The upper cover of a splash-proof servo also mounts it: on a frame with a 41 x 21 mm opening, 28.5 mm above the servo's base, by four screws on 49 x 10 mm. It meets the case at 26.4 mm, on a 39.7 x 20 mm outline round a raised 37.4 x 17.6 mm deck; a rubber ring in the case's groove round that deck stands 0.25 mm proud, for the cover's rim to press on, and four 1.7 mm tapping screws reach up to 32.8 at x = ±17, y = ±7.1. On the centre line it holds a 10 mm bearing (x = 9.9, height 38 to 40.5, 190 N), an O-ring of 1 mm cord on the 6 mm shaft above, and two 4 mm axle bushes (x = -1 and -10, 37.8 to 39.7). Inside turn a 16.8 mm wheel at x = 9.9, up to 34.7, and a 15 mm one at x = -1, from 35.4 to 37.6. A 2 mm pin, 6 mm from the output's axis and 36.8 high, must stop 97 degrees either side of +x, at 327 N. The horn needs the shaft above 42. We make 100,000 yearly.

Mounting ears, bearing seats and stops in one piece mean a moulding, and glass-filled nylon gives it the stiffness. All the seats are formed by one core, so they stay in line with each other.

The walls are 1.1 to 1.2 mm. The roof lies at 36.3 mm at the ends and rises to 40.1 only over the gears. A 0.5 mm pad thickens it above the bushes, where 0.9 mm of plastic remains.

The bearing's pocket is 0.2 mm deeper than the bearing, so the screws close the case joint first. Above it, a 7.65 mm bore squeezes the O-ring by a sixth, and a cone narrows to 7.1 mm to keep it in. The seal's boss ends at 41.7 mm, clear of the horn.

Two lugs meet the stop pin. Each is 3.2 mm thick at its tip, flares into the side wall and is cored so that it moulds evenly; its back slants away from the 15 mm wheel. The ears are 2.5 mm thick with a gusset each, and their holes are open at the ends.

The part in CadQuery (millimetres):

```python
"""Top cover. Carries the upper bearing, the shaft seal, the output's stops and the axles' upper ends."""

import math
import cadquery as cq

CASE_L, CASE_W, CASE_R = 40, 20.3, 1.4  # at the seam
CASE_H = 40.1  # closed
DRAFT = 0.5
SEAM_Z = 6.7
RIM_Z = 26.4
KERB_Z = 27.5
WALL = 1.2
INSIDE_R = 0.3
SPIGOT_L, SPIGOT_W, SPIGOT_R = 37.4, 17.6, 1.4  # the raised deck above, the case's mouth below
SCREW_X = 17
SCREW_Y = 7.1
CORNERS = [(sx * SCREW_X, sy * SCREW_Y) for sx in (1, -1) for sy in (1, -1)]
OUTPUT_WHEEL_MODULE, OUTPUT_WHEEL_TEETH = 0.4, 40
OUTPUT_X, CENTRE_X, END_X = 9.9, -1, -10  # the motor stands under the end axle
AXLE_TOP_Z = 39.5
EDGE = 0.1  # by which the seal's boss narrows towards its top, each side
OUTPUT_Z = 29.5
NECK_TOP = 8.5
STOP_PIN_D = 2
STOP_PIN_R = 6
TRAVEL, OVERTRAVEL = 90, 7  # each way from mid travel: as commanded, and on to the stops
UPPER_BEARING_D, UPPER_BEARING_WIDTH = 10, 2.5  # MR106, static rating 220 N
KERB_BOSS_R = 1.8
RIB = 0.9
PLAY = 0.1
END_PLAY = 0.2  # of all that lies between two mouldings, so that the screws close the joints first
LIP_LEAD = 0.3
ROOF_Z, ROOF_EDGE = 36.3, 0.8
HUMP_W, HUMP_END_X, HUMP_R = 18, -14.5, 2.5
PAD_L, PAD_W, PAD_H = 15, 12, 0.5
SEAL_BOSS_D, SEAL_BOSS_Z, SEAL_BOSS_EDGE = 12.4, 41.7, 0.5  # leaves 4.1 of the spline free for a horn
SEAL_BORE, SEAL_BORE_H, SEAL_LEAD, SHAFT_HOLE = 7.65, 0.55, 0.15, 7.1  # a cone from bore to hole keeps the ring in
LUG_T, LUG_Y, LUG_FOOT = 3.2, 5.1, 0.8  # the two stops of the output, each flared into its wall
LUG_CORE_D, LUG_CORE_X, LUG_CORE_Y = 1.5, 2.5, 7  # cores each out, so far behind its face
EAR_SPAN, EAR_W, EAR_T, EAR_Z, EAR_R = 54, 18.4, 2.5, 28.5, 1.2  # standard servo mount: four holes on 49 x 10
MOUNT_X, MOUNT_Y, MOUNT_HOLE, MOUNT_SLOT = 49, 10, 4.4, 2.4
GUSSET_H, WHEEL_PLAY = 2.5, 0.2
PILOT_D, PILOT_DEPTH = 1.4, 6
BUSH_D = 4
BUSH_L = 1.9
BUSH_NOSE_L = 0.3
BUSH_Z = AXLE_TOP_Z + END_PLAY - BUSH_L
LEAN = math.tan(math.radians(DRAFT))
RIM_IN = LEAN * (RIM_Z - SEAM_Z)  # how far the case's sides lean in at the rim
UPPER_BEARING_Z = OUTPUT_Z + NECK_TOP


def level(z):
    return cq.Workplane("XY", origin=(0, 0, z))


def tip_d(module, teeth):
    return module * (teeth + 2)


def polar(radius, angle):
    return radius * math.cos(angle), radius * math.sin(angle)


def rounded(length, width, radius):
    return cq.Sketch().rect(length, width).vertices().fillet(radius)


def case_outline(z, inset=0):
    return level(z).placeSketch(rounded(CASE_L - 2 * inset, CASE_W - 2 * inset, CASE_R))


def spigot_outline(z, grow=0):
    return level(z).placeSketch(rounded(SPIGOT_L + 2 * grow, SPIGOT_W + 2 * grow, SPIGOT_R + grow))


def corner_blocks(z, radius, height):
    """A block in each corner, rounded about the case screw."""
    reach = 10
    grow = LEAN * height
    foot = rounded(reach, reach, radius)
    top = rounded(reach + 2 * grow, reach + 2 * grow, radius + grow)
    return (
        level(z)
        .center(SCREW_X - radius + reach / 2, SCREW_Y - radius + reach / 2)
        .placeSketch(foot, top.moved(cq.Location(cq.Vector(0, 0, height))))
        .loft(ruled=True)
        .mirror("XZ", (0, 0, 0), union=True)
        .mirror("YZ", (0, 0, 0), union=True)
    )


def hump_outline(z, inset=0):
    """The raised gear housing of the top cover."""
    end, half, radius = HUMP_END_X + inset, HUMP_W / 2 - inset, HUMP_R - inset
    return (
        level(z)
        .moveTo(OUTPUT_X, -half)
        .threePointArc((OUTPUT_X + half, 0), (OUTPUT_X, half))
        .lineTo(end + radius, half)
        .tangentArcPoint((end, half - radius), relative=False)
        .lineTo(end, radius - half)
        .tangentArcPoint((end + radius, -half), relative=False)
        .close()
    )


cover = case_outline(RIM_Z, RIM_IN).extrude(EAR_Z - RIM_Z)
cover = cover.union(case_outline(EAR_Z, RIM_IN).extrude(ROOF_Z - EAR_Z, taper=DRAFT))
cover = cover.faces(">Z").edges().fillet(ROOF_EDGE)
cover = cover.union(hump_outline(ROOF_Z - WALL).extrude(CASE_H - ROOF_Z + WALL, taper=2 * DRAFT))
cover = cover.faces(">Z").edges().fillet(ROOF_EDGE)
cover = cover.union(
    level(CASE_H)
    .center((END_X + CENTRE_X) / 2, 0)
    .placeSketch(rounded(PAD_L, PAD_W, HUMP_R - WALL))
    .extrude(PAD_H)
)
seal_boss = cq.Solid.makeCone(
    SEAL_BOSS_D / 2, SEAL_BOSS_D / 2 - EDGE, SEAL_BOSS_Z - CASE_H, pnt=cq.Vector(OUTPUT_X, 0, CASE_H)
)
cover = cover.union(cq.Workplane(obj=seal_boss).faces(">Z").edges().chamfer(SEAL_BOSS_EDGE))

# ears with slotted holes and a gusset each
ears = (
    level(EAR_Z)
    .placeSketch(rounded(EAR_SPAN, EAR_W, EAR_R))
    .extrude(EAR_T)
    .cut(level(EAR_Z).rarray(MOUNT_X, MOUNT_Y, 2, 2).circle(MOUNT_HOLE / 2).extrude(EAR_T))
    .cut(level(EAR_Z).rarray(EAR_SPAN, MOUNT_Y, 2, 2).rect(EAR_SPAN - MOUNT_X, MOUNT_SLOT).extrude(EAR_T))
)
toe, heel, ear_top = EAR_SPAN / 2 - EAR_R, SPIGOT_L / 2, EAR_Z + EAR_T
gussets = (
    cq.Workplane("XZ")
    .polyline([(-toe, ear_top), (toe, ear_top), (heel, ear_top + GUSSET_H), (-heel, ear_top + GUSSET_H)])
    .close()
    .extrude(WALL / 2, both=True)
)
cover = cover.union(ears).union(gussets)

room = spigot_outline(RIM_Z, PLAY / 2).extrude(ROOF_Z - WALL - RIM_Z, taper=DRAFT)
room = room.faces(">Z").edges().fillet(INSIDE_R)
room = room.union(hump_outline(ROOF_Z - WALL, WALL).extrude(CASE_H - ROOF_Z, taper=2 * DRAFT))
room = room.faces(">Z").edges().fillet(INSIDE_R)
room = room.cut(corner_blocks(KERB_Z + END_PLAY, KERB_BOSS_R, ROOF_Z - KERB_Z))
room = room.union(
    level(KERB_Z)
    .center(OUTPUT_X, 0)
    .circle(tip_d(OUTPUT_WHEEL_MODULE, OUTPUT_WHEEL_TEETH) / 2 + WHEEL_PLAY)  # the screw bosses clear the output wheel
    .extrude(ROOF_Z - WALL - KERB_Z, taper=DRAFT)
)
room = room.cut(level(UPPER_BEARING_Z).center(OUTPUT_X, 0).circle(SEAL_BOSS_D / 2).extrude(WALL))
room = room.cut(
    level(BUSH_Z + BUSH_NOSE_L).pushPoints([(CENTRE_X, 0), (END_X, 0)]).circle(BUSH_D / 2 + RIB).extrude(WALL)
)
# a lug on each side wall meets the stop pin; its back slants past the 15 mm wheel
stop_x = OUTPUT_X + polar(STOP_PIN_R, math.radians(TRAVEL + OVERTRAVEL))[0] - STOP_PIN_D / 2
lug_h = CASE_H - ROOF_Z
lug_foot = cq.Wire.makePolygon(
    [
        cq.Vector(x, y, ROOF_Z - WALL)
        for x, y in (
            (stop_x - LUG_T, LUG_Y),
            (stop_x, LUG_Y),
            (stop_x, HUMP_W / 2 - WALL - LUG_FOOT),
            (stop_x + LUG_FOOT + WALL, HUMP_W / 2),
            (stop_x - LUG_T - HUMP_W / 2 + LUG_Y, HUMP_W / 2),
        )
    ],
    close=True,
)
lug_top = lug_foot.offset2D(LEAN * lug_h, "intersection")[0].moved(cq.Location(cq.Vector(0, 0, lug_h)))
lug = cq.Workplane(obj=cq.Solid.makeLoft([lug_foot, lug_top], True))
room = room.cut(lug).cut(lug.mirror("XZ", (0, 0, 0)))
room = room.union(
    level(ROOF_Z - WALL)
    .pushPoints([(stop_x - LUG_CORE_X, side * LUG_CORE_Y) for side in (1, -1)])
    .circle(LUG_CORE_D / 2)
    .extrude(lug_h, taper=DRAFT)
)
cover = cover.cut(room)

# pocket for MR106 with its lead-in, the shaft ring's bore and the shaft's hole
pocket, seat = UPPER_BEARING_D / 2, UPPER_BEARING_Z + UPPER_BEARING_WIDTH + END_PLAY
bore, hole = SEAL_BORE / 2, SHAFT_HOLE / 2
cover = cover.cut(
    cq.Workplane("XZ", origin=(OUTPUT_X, 0, 0))
    .polyline(
        [
            (0, UPPER_BEARING_Z),
            (pocket + LIP_LEAD, UPPER_BEARING_Z),
            (pocket, UPPER_BEARING_Z + LIP_LEAD),
            (pocket, seat),
            (bore + SEAL_LEAD, seat),
            (bore, seat + SEAL_LEAD),
            (bore, seat + SEAL_BORE_H),
            (hole, seat + SEAL_BORE_H + bore - hole),
            (hole, SEAL_BOSS_Z),
            (0, SEAL_BOSS_Z),
        ]
    )
    .close()
    .revolve(360, (0, 0, 0), (0, 1, 0))
)
cover = cover.cut(level(BUSH_Z).pushPoints([(CENTRE_X, 0), (END_X, 0)]).circle(BUSH_D / 2).extrude(BUSH_L))
cover = cover.cut(level(KERB_Z).pushPoints(CORNERS).circle(PILOT_D / 2).extrude(PILOT_DEPTH, taper=DRAFT))

result = cover
```
